- Right wall of a countertop brewer: a low base in front, a column behind that carries the head.
- Datum: x inward from the wall's outer face, y back from the base's front, z up from the counter.
- A 0.8 mm front panel wraps the front edges. Its outside runs up at y 0, back along z 62, through a 24 mm radius at y 216, then up to z 436 leaning back 3°. It also turns under the base as far as y 15.
- Rear panel: outer face at y 435, with a 14 mm flange against this wall.
- Bottom plate: top at z 13, three 3.5 mm tapping screws at x 7.5, y 40, 218 and 395.
- The head's foot lands at z 436, x 10.5 to 21, back to y 432.
- Load: about 100 N from the head.
- Wet cleaning, coffee spills.
- 4,000 a year.

The wall itself carries little: 100 N over a column 200 mm deep in 0.8 mm sheet is about 0.6 MPa. The top flange works harder, because the middle of the head's foot stands about 16 mm in from the wall. Spread over 200 mm of flange, 100 N × 16 mm = 1,600 N·mm on a section modulus of 200 × 0.8² / 6 = 21.3 mm³ is about 75 MPa, against a yield of about 210 MPa. So 0.8 mm stainless 304 is enough, and it stands up to wet cleaning. It is laser cut and folded on a press brake.

The flanges do the joining, and all turn inward. The top one is 21 mm wide, so it reaches under the whole 10.5 mm of the head's foot and leaves room for spot welds. The bottom one is 15 mm and carries three 2.7 mm pilot holes for the tapping screws; it starts at y 16, just behind the front panel's return.

Flanges 12 mm wide back up the front panel along the deck and the leaning column. They stop short of the 24 mm curve, which a straight brake cannot fold. The front edges sit 0.8 mm inside the finished outline, so the panel's outer face comes out on it. Where a flange ends partway along the sheet, a relief cut frees the bend.

The model, in CadQuery:

```python
"""Right side, built as the left one and mirrored: its outer face is at x 0, and inward is toward -x."""

import math
import cadquery as cq

T, R = 0.8, 1  # stainless sheet, and its inner bend radius
WIDTH, DEPTH = 215, 435
BASE_Z = 13
DECK_Z = 62
COLUMN_Z = 436
COLUMN_Y, LEAN, COVE_R = 216, 3, 24  # the column's front at deck level
RAIL_X = 86.5
LAP = 14
PILOT = 2.7
SIDE_SCREWS = [(100, y) for y in (40, 218, 395)]


def column_y(z):
    return COLUMN_Y + (z - DECK_Z) * math.tan(math.radians(LEAN))


def flange(side, a, b, high):
    """Bends a flange up from the edge a to b (y, z) of the side, which lies to the left; its ends are relieved."""
    start = cq.Vector(0, *a)
    way, zone, relief = cq.Vector(0, *b) - start, R + 1.6 * T, 1.25 * T
    plane = cq.Plane(origin=start, xDir=cq.Vector(1, 0, 0).cross(way), normal=way)
    gap = (
        cq.Workplane(plane)
        .workplane(offset=-relief)
        .polyline([(-1, -1), (zone, -1), (zone, T), (-1, T)])
        .close()
        .extrude(way.Length + 2 * relief)
    )
    bend = (
        cq.Workplane(plane)
        .moveTo(0, high)
        .lineTo(0, R + T)
        .tangentArcPoint((R + T, 0), relative=False)
        .lineTo(zone, 0)
        .lineTo(zone, T)
        .lineTo(R + T, T)
        .tangentArcPoint((T, R + T), relative=False)
        .lineTo(T, high)
        .close()
        .extrude(way.Length)
    )
    return side.cut(gap).union(bend)


def make_left_side():
    deck, toe, ledge = DECK_Z - T, LAP + 2, WIDTH / 2 - RAIL_X
    back = T / math.cos(math.radians(LEAN))
    slant = [(column_y(z) + back, z) for z in (deck, DECK_Z + COVE_R + 2, COLUMN_Z - 5, COLUMN_Z)]
    side = (
        cq.Workplane("YZ")
        .polyline([(toe, BASE_Z), (DEPTH, BASE_Z), (DEPTH, COLUMN_Z), slant[3], slant[0],
                   (T, deck), (T, BASE_Z + T), (toe, BASE_Z + T)])
        .close()
        .extrude(T)
    )
    side = side.edges("|X").edges("<Y").fillet(R)
    side = side.edges(cq.selectors.NearestToPointSelector((T / 2, *slant[0]))).fillet(COVE_R + T)

    for a, b, high in (((toe, BASE_Z), (DEPTH, BASE_Z), LAP + 1), ((DEPTH, COLUMN_Z), slant[3], ledge),
                       (slant[2], slant[1], 12), ((COLUMN_Y - COVE_R - 2, deck), (5, deck), 12)):
        side = flange(side, a, b, high)

    pilots = (
        cq.Workplane("XY", origin=(0, 0, BASE_Z))
        .pushPoints([(WIDTH / 2 - x, y) for x, y in SIDE_SCREWS])
        .circle(PILOT / 2)
        .extrude(3, both=True)
    )
    return side.cut(pilots)


result = make_left_side().mirror("YZ")
```
